A drone's pesticide filter is emptied every day by someone in gloves, who needs a cap to unscrew. The filter's neck has an outside thread M42 × 2, which begins 2 mm behind the end face and is 11 mm long. On the face lies a flat rubber seal, 26 mm inside, 39.6 mm outside and 1.9 mm thick, to be squeezed to about 1.3 mm; it also keeps the screen in place. The filter is on the suction side, so the cap holds back only about 0.06 bar. We need 20,000 a year.

Polypropylene stands the pesticides and is cheap to mould. The pressure is no load: 0.006 MPa on a 40 mm bore is 8 N. Grip and a clean thread decide the shape.

The skirt reaches 13.5 mm down from the inside of the top, with 10 mm of thread, or five turns. It is moulded with a plain bore, and the thread is then chased on a lathe. That saves an unscrewing core. The top is 3 mm thick and flat inside, to press evenly on the seal.

For the gloves, a cross of two wings stands 12 mm high on the top, 44 and 26 mm long. Six ribs round the skirt, 54 mm across, give a second hold when the cap is wet. The wings are 3.6 mm thick, to bear the twist of a gloved hand. That is 1.2 times the top's own wall, where about half would avoid sinks, so the long wing will leave hollows over the seal. The lathe must therefore also face the inside of the top when it chases the thread. The moulding as programmed has no stock for this: its top must be moulded 0.5 mm thicker on the inside, and faced back to 3 mm.

The part in CadQuery (millimetres):

```python
"""Filter cap. z = 0 is the inside of its top."""

import cadquery as cq

DRAFT = 1.5

UNION_D = 42
FILTER_CAP_Z = (-13.5, 15)
UNION_CORE = 40
CAP_THREAD = 10


def rect(length, width, r):
    return cq.Sketch().rect(length, width).vertices().fillet(r)


def pad(sketch, z0, z1, slope=DRAFT, x=0):
    """The sketch at z0, extruded to z1; it narrows on the way by the draft angle."""
    return cq.Workplane("XY", origin=(x, 0, z0)).placeSketch(sketch).extrude(z1 - z0, taper=slope)


rim, wings = FILTER_CAP_Z

part = cq.Workplane("XY", origin=(0, 0, rim)).circle((UNION_D + 7) / 2).extrude(3 - rim, taper=1)

spoke = pad(rect(4, 3.6, 1), rim, 2.5, 1, x=UNION_D / 2 + 4)
for i in range(6):
    part = part.union(spoke.rotate((0, 0, 0), (0, 0, 1), 60 * i))

cross = pad(rect(44, 3.6, 1.5), 3, wings).union(pad(rect(3.6, 26, 1.5), 3, wings))
part = part.union(cross)

# bored to the thread's core and threaded from the mouth
bore = cq.Workplane("XY", origin=(0, 0, rim)).circle(UNION_CORE / 2).extrude(-rim)
thread = cq.Workplane("XY", origin=(0, 0, rim)).circle(UNION_D / 2).extrude(CAP_THREAD)

result = part.cut(bore.union(thread))
```
